Each side of a rail cart has a battery door between fixed cover sheets, all 3 mm thick and flush. An upright post behind each vertical seam supports both sheets.

- Heights count from the top of the sill, a flat bar 10 mm thick on which the post stands. The top plate's underside is at 401 mm.
- The post is welded to both, and to the edge of a 12 mm flange that touches its back from 249 to 261 mm.
- The sill is also welded to the edge of the floor that carries the batteries and the pump. With the floor and the covers they weigh some 440 kg, or 1.1 kN on each of the four posts if nothing else held them.
- The seam is 2 mm wide and runs up the post's centreline.
- The door's M8 screw enters at 270 mm, 17 mm from the seam's middle on the door's side. It reaches 9 mm past the sheet.
- Sheets must lie flat across the joint between post and sill.
- Left and right posts are needed, two of each per cart, 80 a year in all. One part for both would save mix-ups.

The 1.1 kN from the floor pulls on the post's 800 mm2 with only 1.4 MPa. It comes in at the sill's inner face, 5 mm off the bar's middle, which makes 5.5 MPa with the bending, so a sawn length of S235 flat bar is enough: 80 x 10 mm and 401 mm long.

The 80 mm width puts 39 mm of bar behind each sheet once the seam is taken off. The 10 mm thickness matches the sill and takes the whole 9 mm of the screw, which then doesn't stick out toward the battery.

Two M8 threads, 17 mm either side of the centreline, make the post symmetrical. Only one is used in each place, but the same part fits left and right.

The post is butt welded on the sill. A 5 mm bevel along the lower edge of its outer face makes room for the bead, which can then be dressed flush so that the sheets lie flat. The bead is 5 mm deep and its middle lies 7.5 mm from the sill's inner face, where the floor pulls, so the 1.1 kN loads it with 28 MPa, bending included. That is still little for S235.

The model, in build123d:

```python
"""Door post. y is the height above the ground under the wheel flanges, so the top of the sill is at y = 122; the outer face lies on z = 0."""

from build123d import *

RAIL_TOP = 20  # the cart stands on its wheel flanges; 24 kg/m rails at 1200 inner gauge would reach this high
BODY_TOP = RAIL_TOP + 515
PLATE = 12
UNDER = BODY_TOP - PLATE
DOOR_ROW = 392
DOOR_SCREW = 17
BAR = 10  # posts, tabs, sills and hangers are flat bar
SILL_Z, SILL_H = 82, 40
FLOOR_TOP = SILL_Z + SILL_H
POST_W = 80
WELD_BEVEL = 5
FOOT = (Align.CENTER, Align.MIN)


def mirrored(*points):
    return [(s * u, v) for u, v in points for s in (-1, 1)]


width = POST_W
z0 = FLOOR_TOP
z1 = UNDER
holes = mirrored((DOOR_SCREW, DOOR_ROW))
d = 8
butt = True

with BuildPart() as bar:
    with BuildSketch():
        with Locations((0, z0)):
            Rectangle(width, z1 - z0, align=FOOT)
        with Locations(*holes):
            Circle(d / 2, mode=Mode.SUBTRACT)
    extrude(amount=-BAR)
    if butt:
        chamfer(bar.edges().group_by(Axis.Y)[0].sort_by(Axis.Z)[-1], WELD_BEVEL)

result = bar.part
```
